Indoor tracked robot's frame, 10,000 a year. Datum: floor under the middle axle; x rearward, y right, z up; mm.

- Free wheels: M3 shoulder screws at x -45 and 0, z 17.8. Shoulders seat on 7 x 0.5 washers at y ±36 and ±42.9; tips reach ±22.8. Tracks: beyond ±31.4.
- Gearmotors: x -8.5 to 56.8, y ±4 to ±24.6 (±21.6 before x 17.4), z 6 to 29.6. A pin boss reaches out to ±26.2 at x 33.1, and screw heads reach in to ±2.2 at x 20.8 and 53.8. Their 10.2 bearing bosses leave at x 45, z 17.8.
- Hull: joins at z 13.4; screws (15, 0), (47, 0), (-13.2, ±19.6).
- Sensor board: top z 12.4; M4 screws (-50, 9.5), (-24, -9.5).
- Main board: underside z 41.1; screws (5.3, -2.5), (5.3, 20.3).
- Battery box: x 17.6 to 65.6, taped at z 36.4.
- Leads rise near x -20; largest plug 14.5 x 4.3.

Loads: 100 N on the box, 50 N at x -44, 60 N on the main board at (5.3, 10.2) as its module is plugged in, 32 N per middle wheel at y ±47.3.

So many interfaces at fixed heights are cheapest in one ABS moulding. A 1.5 mm plate with 1.2 mm skirts forms an upturned tray, and two slides make the skirts' outer faces with the axle bosses. The bosses start 8.6 mm across: a middle wheel's 32 N acts 19.3 mm from the skirt, and 618 N mm on 61 mm³ is 10 MPa.

Behind each boss a pocket, open below, holds an M3 lock nut, so the screws can be tightened from outside. Cross ribs press on the gearmotors at z 29.6 and carry the box's load into them. Fins and cheeks on those ribs, with 0.5 mm lead-ins, place the gearmotors sideways. Saddles in the skirts take the bearing bosses.

Pillars reach down to the sensor board and the hull; the hull's are cored from above to keep the walls thin. Short bosses and four slim rests carry the main board. A 6 x 15.4 mm slot passes the plug, and two small slots take a tie for the leads. The nose also has two posts, a ring and two openings.

The model, in build123d:

```python
"""Deck."""

import math
from build123d import *

DRAFT, FINE_DRAFT = 1, 0.6  # degrees: the general draft; a finer one on deep ribs, pillars and pockets
END_PLAY, LEAD_IN = 0.2, 0.5
SIDES = (-1, 1)  # left, right
WHEEL_D, WHEEL_W, WHEEL_PITCH = 30, 20, 45
TRACK_Y = 41.5
BAND = 1.2
RIB_H = 1.6
AXLE_Z = WHEEL_D / 2 + BAND + RIB_H
HALF_W = 8.4
GROOVE = WHEEL_W - 2 * HALF_W
INNER_HALF_Y, OUTER_HALF_Y = TRACK_Y - WHEEL_W / 2, TRACK_Y + GROOVE / 2
IDLER_HUB_BACK = 4.7
SHOULDER_Y = {-WHEEL_PITCH: INNER_HALF_Y + IDLER_HUB_BACK - END_PLAY, 0: OUTER_HALF_Y - END_PLAY}  # where each free axle's shoulder seats on its washer
WASHER_D = 7
WASHER_T = 0.5
WASHER_SEAT = 0.3
WASHER_PLAY = 0.15
DECK_FRONT, DECK_REAR, DECK_W, DECK_Z, DECK_T = -61.5, 62, 60, 36.4, 1.5
DECK_UNDER = DECK_Z - DECK_T
SKIRT_FRONT, SKIRT_REAR, SKIRT_Y, SKIRT_Z, SKIRT_T, REAR_WALL, SKIRT_BLEND = -51, 59.5, 28, 13.4, 1.2, 1.5, 4
POST_X, POST_Y, POST_D, POST_H, POST_BORE = -54.6, 23.4, 4.6, 5, 2.4
RING_X, RING_D, RING_H, RING_BORE = -31, 7.6, 2, 4.8
PANEL_FRONT, PANEL_W, PANEL_DEPTH, PANEL_CORNER = -45, 33, 0.2, 2
PANEL_Z = DECK_Z - PANEL_DEPTH
NOSE_HOLE_X, NOSE_HOLE_D = -51, 6.5
CROSS_Y, CROSS_L, CROSS_W = -9, 7, 2
CABLE_SLOT_X, CABLE_SLOT_Y, CABLE_SLOT_L, CABLE_SLOT_W = -20.2, 3.1, 6, 15.4  # passes the largest plug
TIE_T = 1
TIE_SPAN = 7
TIE_Y = (TIE_SPAN + TIE_T) / 2
DECK_TIE_X, TIE_SLOT_L, TIE_SLOT_W = -14.5, 3, 1.4  # two slots under the main board
DECK_RIB, FRAME_X, FRAME_Y, FRAME_H, FRONT_RIB_H = 1.4, -44, 17.5, 2, 9
MIDDLE_RIB_X, CLAMP_RIB_X = (-3, 3), (30, 52)
GUIDE_H, GUIDE_PLAY = 4, 0.05  # fins and cheeks on those ribs reach down beside the gearmotors
AXLE_BOSS_D, AXLE_HOLE = 8.6, 3.2
NUT_FLATS = 5.5
NUT_T = 4
NUT_PLAY = 0.3
POCKET_WALL = 1.3
NUT_Y = SKIRT_Y - 0.1
POCKET_BACK, POCKET_HALF = NUT_Y - NUT_T - NUT_PLAY, (NUT_FLATS + NUT_PLAY) / 2
PILOT = 1.75
HULL_CENTRE_SCREWS, HULL_CORNER_SCREWS = [(15, 0), (47, 0)], [(-13.2, -19.6), (-13.2, 19.6)]
HULL_SCREWS = HULL_CENTRE_SCREWS + HULL_CORNER_SCREWS
PILLAR_D = 5.6
PILLAR_CORE = 3.2
PILLAR_GRIP = 9
MOTOR_X = -27.2
MOTOR_Z = 7.6
CASE_Y = 5.2
CASE_WALL = 1.2
CASE_HALF = 11.8
CASE_ROOF = 18.2
CASE_TOP, MOTOR_COVER_TOP = CASE_ROOF + CASE_WALL, 2 * MOTOR_Z + CASE_WALL
BEARING_D = 10.2
SADDLE_PLAY = 0.05
CASE_UPPER = AXLE_Z + CASE_HALF
CASE_INNER_Y = CASE_Y - CASE_WALL
SADDLE_R = (BEARING_D + SADDLE_PLAY) / 2
GRID = 2.54
BOARD_T = 1.6
MAIN_FRONT = -18.2
MAIN_TOP = 42.7
MAIN_X0 = -15
MAIN_SCREWS, MAIN_RESTS = [(8, -1), (8, 8)], [(1.5, -9), (2.5, 3), (1.5, 11), (9, -10)]
BOARD_BOSS_D, BOARD_BOSS_FOOT, BOARD_REST_D = 4.8, 32.6, 2
SENSOR_TOP = 12.4
HANGERS = [(-50, 9.5), (-24, -9.5)]
HANGER_HOLE = 4.3
HANGER_PILLAR_D = 7.8  # two pillars of the deck hold the sensors 3.8 over the floor; M4 washers under them lower the board in steps of 0.8
UP = (Align.CENTER, Align.CENTER, Align.MIN)


def lean(height, draft=DRAFT):
    return abs(height) * math.tan(math.radians(draft))


def level(z, way=1):
    """A sketch plane at height z that looks up (1) or down (-1), with x as it is."""
    return Plane((0, 0, z), x_dir=(1, 0, 0), z_dir=(0, 0, way))


def boss(d, start, end, at=((0, 0),), draft=DRAFT, mode=Mode.ADD):
    """Round bosses or holes along z: d across at start, and narrowing toward end."""
    radii = [d / 2, d / 2 - lean(end - start, draft)][:: 1 if end > start else -1]
    with Locations(*[(x, y, min(start, end)) for x, y in at]):
        if draft:
            Cone(*radii, abs(end - start), align=UP, mode=mode)
        else:
            Cylinder(d / 2, abs(end - start), align=UP, mode=mode)


def pilot(d, start, end, at=((0, 0),)):
    """A cored hole for a tapping screw, d across at half its depth."""
    boss(d + lean(end - start, FINE_DRAFT), start, end, at, FINE_DRAFT, Mode.SUBTRACT)


def block(x0, x1, width, start, end, y=0, corner=0, draft=0, mode=Mode.ADD):
    """A block or pocket along z, of that outline at start, and narrowing toward end."""
    way = 1 if end > start else -1
    with BuildSketch(level(start, way)) as outline:
        with Locations(((x0 + x1) / 2, y * way)):
            RectangleRounded(x1 - x0, width, corner) if corner else Rectangle(x1 - x0, width)
    extrude(outline.sketch, abs(end - start), taper=draft, mode=mode)


def outboard(x, y, side):
    """The frame of a wheel or gearmotor: on the axle at x, y out from the middle, with z pointing outward."""
    return Location(Plane((x, side * y, AXLE_Z), x_dir=(1, 0, 0), z_dir=(0, side, 0)))


def main_spot(column, row):
    return MAIN_X0 + column * GRID, row * GRID


def axle_boss_end(x):
    """The front bosses reach into the idlers, the middle ones out to their single wheels."""
    return SHOULDER_Y[x] - WASHER_T + WASHER_SEAT


def axle_bore(x):
    """The seat of an axle's washer and the hole for its thread, along z from the robot's middle."""
    floor = SHOULDER_Y[x] - WASHER_T
    with BuildPart() as bore:
        boss(AXLE_HOLE + 2 * lean(floor - NUT_Y, FINE_DRAFT), floor, NUT_Y - 0.5, draft=FINE_DRAFT)
        boss(WASHER_D + WASHER_PLAY + 0.1, axle_boss_end(x), floor, draft=10)
    return bore.part


def axle_boss(x):
    with BuildPart() as stub:
        boss(AXLE_BOSS_D, SKIRT_Y, axle_boss_end(x), draft=FINE_DRAFT)
    return stub.part


def case_outer_y(x):
    """The outer face of a gearmotor, which is lower over the motor."""
    return CASE_Y + (MOTOR_COVER_TOP if x < WHEEL_PITCH + MOTOR_X else CASE_TOP)


def guide_rib(x, thick, y0, y1, start, end, both=False):
    """A cross rib that guides a gearmotor in by a chamfer at y0, or at both its ends."""
    with BuildPart() as rib:
        block(x - thick / 2, x + thick / 2, abs(y1 - y0), start, end, y=(y0 + y1) / 2, draft=FINE_DRAFT)
        tips = rib.faces().sort_by_distance((x, y0, 2 * end - start)).filter_by(Plane.XY)[0].edges().filter_by(Axis.X)
        chamfer(tips if both else tips.sort_by_distance((x, y0, end))[0], LEAD_IN)
    return rib.part


def nut_tower():
    """An upright in the right skirt that carries an axle boss."""
    half, inner, outer = POCKET_HALF + POCKET_WALL, POCKET_BACK - POCKET_WALL, NUT_Y + POCKET_WALL
    with BuildPart() as tower:
        block(-half, half, outer - inner, DECK_UNDER, SKIRT_Z, y=(inner + outer) / 2, draft=FINE_DRAFT)
    return tower.part


def nut_pocket():
    """The room in that upright: open below, with a rib that stops the nut in line with its screw."""
    face = NUT_Y + lean(AXLE_Z - SKIRT_Z, FINE_DRAFT)
    middle = (POCKET_BACK + face) / 2
    with BuildPart() as pocket:
        block(-POCKET_HALF, POCKET_HALF, face - POCKET_BACK, SKIRT_Z, DECK_UNDER, y=middle, draft=FINE_DRAFT)
        block(-1.7, 1.7, 4, SKIRT_Z, AXLE_Z + 1.8, y=POCKET_BACK, draft=DRAFT)  # notch for the screw's tip
        block(-0.65, 0.65, NUT_T + 1.6, DECK_UNDER, AXLE_Z + NUT_FLATS / math.sqrt(3) + 0.05, y=middle, draft=FINE_DRAFT, mode=Mode.SUBTRACT)
    return pocket.part


tower, pocket = nut_tower(), nut_pocket()
with BuildPart() as deck:
    # skirts and rear wall
    with BuildSketch(Plane.XZ) as side_view:
        with BuildLine():
            foot = lean(DECK_UNDER - SKIRT_Z)
            blend = (SKIRT_FRONT, DECK_UNDER - SKIRT_BLEND), (SKIRT_FRONT - SKIRT_BLEND, DECK_UNDER)
            Polyline(blend[1], (SKIRT_REAR, DECK_UNDER), (SKIRT_REAR - foot, SKIRT_Z), (SKIRT_FRONT + foot, SKIRT_Z), blend[0])
            RadiusArc(*blend, -SKIRT_BLEND - 0.5)
        make_face()
        fillet(side_view.vertices().group_by(Axis.Y)[0].sort_by(Axis.X)[0], 3)
    extrude(amount=SKIRT_Y, both=True)
    block(DECK_FRONT - 5, SKIRT_REAR - REAR_WALL, 2 * (SKIRT_Y - SKIRT_T), SKIRT_Z, DECK_UNDER, corner=0.8, draft=FINE_DRAFT, mode=Mode.SUBTRACT)
    # saddles for the gearmotors' bearing bosses
    with BuildSketch(Plane.XZ):
        with Locations((WHEEL_PITCH, AXLE_Z)):
            Circle(SADDLE_R)
            Polygon((-SADDLE_R - 0.7, -6), (SADDLE_R + 0.7, -6), (SADDLE_R, 0), (-SADDLE_R, 0), align=None)
    extrude(amount=DECK_W, both=True, mode=Mode.SUBTRACT)
    # plate
    block(DECK_FRONT, DECK_REAR, DECK_W, DECK_UNDER, DECK_Z, corner=1.5, draft=DRAFT)
    fillet(deck.faces().sort_by(Axis.Z)[-1].edges(), 0.5)
    block(PANEL_FRONT, MAIN_FRONT + PANEL_CORNER, PANEL_W, DECK_Z, PANEL_Z, corner=PANEL_CORNER, mode=Mode.SUBTRACT)
    # ribs that tie the axles' uprights together and hold the gearmotors down
    for side in SIDES:
        block(FRAME_X, MIDDLE_RIB_X[0], DECK_RIB, DECK_UNDER, DECK_UNDER - FRAME_H, y=side * FRAME_Y, draft=DRAFT)
    across = 2 * POCKET_BACK - POCKET_WALL
    ribs = [(FRAME_X, across, DECK_UNDER - FRONT_RIB_H), *[(x, across, CASE_UPPER) for x in MIDDLE_RIB_X], *[(x, 2 * FRAME_Y, CASE_UPPER) for x in CLAMP_RIB_X]]
    for x, length, foot in ribs:
        block(x - DECK_RIB / 2, x + DECK_RIB / 2, length, DECK_UNDER, foot, draft=FINE_DRAFT)
    # fins between the gearmotors and cheeks outside them, which locate them along their axles
    for x in (MIDDLE_RIB_X[0], CLAMP_RIB_X[0]):
        add(guide_rib(x, DECK_RIB, GUIDE_PLAY - CASE_INNER_Y, CASE_INNER_Y - GUIDE_PLAY, DECK_UNDER, CASE_UPPER - GUIDE_H, both=True))
    for x, wall in ((MIDDLE_RIB_X[0], across / 2), *[(x, SKIRT_Y - SKIRT_T / 2) for x in CLAMP_RIB_X]):
        for side in SIDES:
            add(guide_rib(x, DECK_RIB, side * (case_outer_y(x) + GUIDE_PLAY), side * wall, DECK_UNDER, CASE_UPPER - GUIDE_H))
    # pillars for the sensor board
    boss(HANGER_PILLAR_D, DECK_UNDER, SENSOR_TOP, HANGERS, FINE_DRAFT)
    boss(HANGER_HOLE + 2 * lean(DECK_Z - SENSOR_TOP, FINE_DRAFT), DECK_Z, SENSOR_TOP, HANGERS, FINE_DRAFT, Mode.SUBTRACT)
    boss(HANGER_HOLE + 0.6, SENSOR_TOP, SENSOR_TOP + 0.4, HANGERS, 45, Mode.SUBTRACT)
    # pillars for the lower hull, cored from above
    boss(PILLAR_D, DECK_UNDER, SKIRT_Z, HULL_SCREWS, FINE_DRAFT)
    boss(PILLAR_CORE, DECK_Z, SKIRT_Z + PILLAR_GRIP, HULL_SCREWS, mode=Mode.SUBTRACT)
    pilot(PILOT, SKIRT_Z, SKIRT_Z + PILLAR_GRIP, HULL_SCREWS)
    boss(PILOT + 0.8, SKIRT_Z, SKIRT_Z + 0.4, HULL_SCREWS, 45, Mode.SUBTRACT)
    # axle bosses, with nut pockets behind them
    for x in SHOULDER_Y:
        for side in SIDES:
            place = Location((x, 0, 0), (0, 0, 90 - 90 * side))
            add(place * tower)
            add(place * pocket, mode=Mode.SUBTRACT)
            add(outboard(x, 0, side) * axle_boss(x))
            add(outboard(x, 0, side) * axle_bore(x), mode=Mode.SUBTRACT)
    # posts, ring and openings of the nose
    posts = [(POST_X, side * POST_Y) for side in SIDES]
    boss(POST_D, DECK_Z, DECK_Z + POST_H, posts)
    boss(POST_BORE, DECK_Z + POST_H, DECK_Z - 0.5, posts, mode=Mode.SUBTRACT)
    boss(RING_D, PANEL_Z, DECK_Z + RING_H, [(RING_X, 0)], 3)
    boss(RING_BORE, DECK_Z + RING_H, DECK_Z - 0.5, [(RING_X, 0)], mode=Mode.SUBTRACT)
    with BuildSketch(level(DECK_UNDER)):
        with Locations((NOSE_HOLE_X, 0)):
            Circle(NOSE_HOLE_D / 2)
        with Locations((NOSE_HOLE_X, CROSS_Y)):
            RectangleRounded(CROSS_L, CROSS_W, 0.4)
            RectangleRounded(CROSS_W, CROSS_L, 0.4)
        with Locations((CABLE_SLOT_X, CABLE_SLOT_Y)):
            RectangleRounded(CABLE_SLOT_L, CABLE_SLOT_W, 0.8)
        with Locations(*[(DECK_TIE_X, side * TIE_Y) for side in SIDES]):
            RectangleRounded(TIE_SLOT_L, TIE_SLOT_W, 0.3)
    extrude(amount=DECK_T, mode=Mode.SUBTRACT)
    # bosses and rests under the main board
    under, screws = MAIN_TOP - BOARD_T, [main_spot(*p) for p in MAIN_SCREWS]
    boss(BOARD_BOSS_D, DECK_Z, under, screws)
    boss(BOARD_BOSS_D, DECK_UNDER, BOARD_BOSS_FOOT, screws)
    pilot(PILOT, under, BOARD_BOSS_FOOT, screws)
    boss(PILOT + 0.8, under, under - 0.4, screws, 45, Mode.SUBTRACT)
    boss(BOARD_REST_D, DECK_Z, under, [main_spot(*p) for p in MAIN_RESTS])

result = deck.part
```
